Cables run through the middle of our small joint module, inside a motor shaft that spins at up to 6,400 rpm. Design the tube that keeps them apart. It turns with the joint's output, and its far end carries the output's encoder magnet.

Take the output flange's face as zero, positive outward.

- Output flange: bore 14 mm, from 0 to −11, with a recess 16.2 mm across and 2 mm deep on its outer side, from 0 to +2.
- Motor shaft: bore 14.5 mm, from −13 to about −47.
- Magnet ring: bore 14 mm, 1.5 mm high; its rear face belongs at −51.6.
- Cables: loose cores or one lead, up to 4 mm across together. They bend over both ends as the joint moves, up to 150° either way.

The tube carries no load beyond its own weight and the magnet's. Yearly need: 500.

The tube has to be thin, straight and smooth. I turn it from 6061-T6 bar and tumble it, so that no edge is left to cut a cable.

The outside is 13.94 mm. That leaves 0.06 mm for adhesive in the flange and under the magnet, and about 0.28 mm all round inside the spinning shaft. The bore is 12 mm, so the wall is just under 1 mm and the 4 mm of cable has room to wind and move.

A collar 15.9 mm across and 2 mm thick drops into the flange's recess. It sets the tube's depth, and so the magnet's position, without a gauge. Overall length is 53.6 mm.

Both mouths are flared, the front one to 14 mm and the rear one to 13.2 mm, because the cables bend there at every movement.

The part in build123d (millimetres):

```python
"""Small cable tube. Both mouths are flared and tumbled, for the harness that bends over them."""

import math
from dataclasses import dataclass
from build123d import *

BEARING_FIT = 0.012
BOND = 0.06


@dataclass(frozen=True)
class Module:
    """A hollow joint module. z is its axis, z = 0 the face of its output flange, and the motor lies below."""
    name: str
    flange_d: float  # reducer and housing flange
    body_d: float  # h7 pilot of the motor housing
    bolt: float  # mounting screws: thread, circle, z of their heads' seat, length; length of the two that keep the reducer on
    bolt_circle: float
    seat: float
    bolt_length: float
    keeper_length: float
    gear_length: float
    flange_t: float
    out_d: float  # output flange: diameter, pilot, thread, circle, length and places of its screws
    pilot_d: float
    out_bolt: float
    out_circle: float
    out_length: float
    out_angles: tuple
    hub_r: float  # the link's hub on it: radius, thickness, grip under the screw heads
    hub_t: float
    grip: float
    spline_d: float
    stator_d: float
    rotor_d: float
    stack: float
    shaft_d: float  # bore of the 67 series rotor bearings, and their outside
    bearing_d: float
    board_d: float
    encoder_d: float  # the rotor's encoder ring
    lead_d: float  # sleeve of the motor's leads
    dowel_length: float  # the dowel through the housing's flange, and its place on the bolt circle
    dowel_angle: float
    drive_pin_r: float  # place of the dowel in the output flange
    plug: tuple = (9.5, 4.5, 5.7)  # the harness plugs, or the pads of a pigtail: length, offset from the middle, height of the harness over the board
    roller: float = 3  # half the diagonal of the output bearing's rollers
    cover_h: float = 6.9
    opening: float = 20  # in the cover
    magnet_t: float = 1.5  # height of the output's encoder ring

    mount = property(lambda m: -m.gear_length - m.flange_t)
    wall = property(lambda m: -m.gear_length - END_WALL)
    stack_top = property(lambda m: m.wall - WINDING - 1)
    stack_end = property(lambda m: m.stack_top - m.stack)
    shield = property(lambda m: m.stack_end - WINDING - 1)
    rear = property(lambda m: m.shield - SHIELD_T)
    board_top = property(lambda m: m.rear - BOARD_T)
    tube_end = property(lambda m: m.board_top - TUBE_OUT)
    length = property(lambda m: m.cover_h - m.board_top)
    journal_d = property(lambda m: m.shaft_d + BEARING_FIT)
    tube_d = property(lambda m: m.shaft_d - 3)
    out_screws = property(lambda m: ring(m.out_circle, m.out_angles))
    board_screws = property(lambda m: ring(m.board_d - 5.4, (60, 180, 300)))
    register = property(lambda m: m.spline_d + 1)  # the reducer's pilot on the housing
    spigot_d = property(lambda m: m.bolt_circle - m.bolt - 4)  # the output bearing's pilot in the ring gear, just inside the screws
    dowel = property(lambda m: ring(m.bolt_circle, [m.dowel_angle])[0])
    dowel_out = property(lambda m: (m.dowel_length - m.flange_t) / 2)
    drive_pin = property(lambda m: (0, -m.drive_pin_r))
    dowel_fit = property(lambda m: m.bolt + DOWEL_PLAY)
    drive_pin_fit = property(lambda m: m.out_bolt + DOWEL_PLAY)
    lead_hole_d = property(lambda m: m.lead_d + 0.5)
    lead_hole = property(lambda m: ring(m.board_d - m.lead_d - 3.5, [LEAD_ANGLE])[0])  # for the motor's leads
    cable_z = property(lambda m: m.board_top - m.plug[2])  # the harness lies at this level behind the board
    inner_plug = property(lambda m: (m.board_d / 2 - 2 - m.plug[0], m.plug[1], m.cable_z))
    outer_plug = property(lambda m: (m.board_d / 2 - 2, -m.plug[1], m.cable_z))
    pads = property(lambda m: (m.board_d / 2 - 3 - m.plug[0] / 2, 0, m.cable_z))
    fan_pads = property(lambda m: (m.board_d / 2 - 4, -7.7, m.cable_z))


END_WALL = 2.5
WINDING = 3
SHIELD_T = 5.5
BOARD_T = 1.6
PILOT_H = 2
TUBE_WALL = 1
TUBE_OUT = 2
LEAD_ANGLE = 140
DOWEL_PLAY = 0.02
SIX_SCREWS = tuple(range(0, 360, 60))
SMALL = Module("Small", 70, 56, 3, 63, -5.5, 25, 20, 22, 4, 44, 20, 4, 33, 10, SIX_SCREWS, 23, 7.5, 3, 50, 50, 32, 10, 17, 23, 51, 35, 4, 12, 180, 16.5)


def ring(circle, angles):
    return [(circle / 2 * math.cos(math.radians(a)), circle / 2 * math.sin(math.radians(a))) for a in angles]


def figure(corners, grow=0):
    """A face through corners (u, v) or (u, v, radius), grown outward by grow."""
    points = [c[:2] for c in corners]
    if sum(a[0] * b[1] - a[1] * b[0] for a, b in zip(points, points[1:] + points[:1])) < 0:
        points.reverse()
    face = Face(Wire.make_polygon(points))
    for u, v, radius in (c for c in corners if len(c) == 3):
        face = face.fillet_2d(radius, [face.vertices().sort_by_distance((u, v, 0))[0]])
    return Face(face.outer_wire().offset_2d(grow, Kind.INTERSECTION)) if grow else face


def turned(profile, mode=Mode.ADD, plane=Plane.XY):
    """Revolves a profile of (radius, z) about the plane's z."""
    revolve(plane * Plane.XZ * figure(profile), Axis(plane.origin, plane.z_dir), mode=mode)


m = SMALL

outside, bore, end = (m.tube_d - BOND) / 2, m.tube_d / 2 - TUBE_WALL, m.tube_end
with BuildPart() as tube:
    turned([(bore + 1, PILOT_H), (outside + 1, PILOT_H), (outside + 1, 0), (outside, 0), (outside, end), (bore + 0.6, end), (bore + 0.2, end + 0.4), (bore, end + 1.2),
            (bore, PILOT_H - 1.8), (bore + 0.3, PILOT_H - 0.7)])

result = tube.part
```
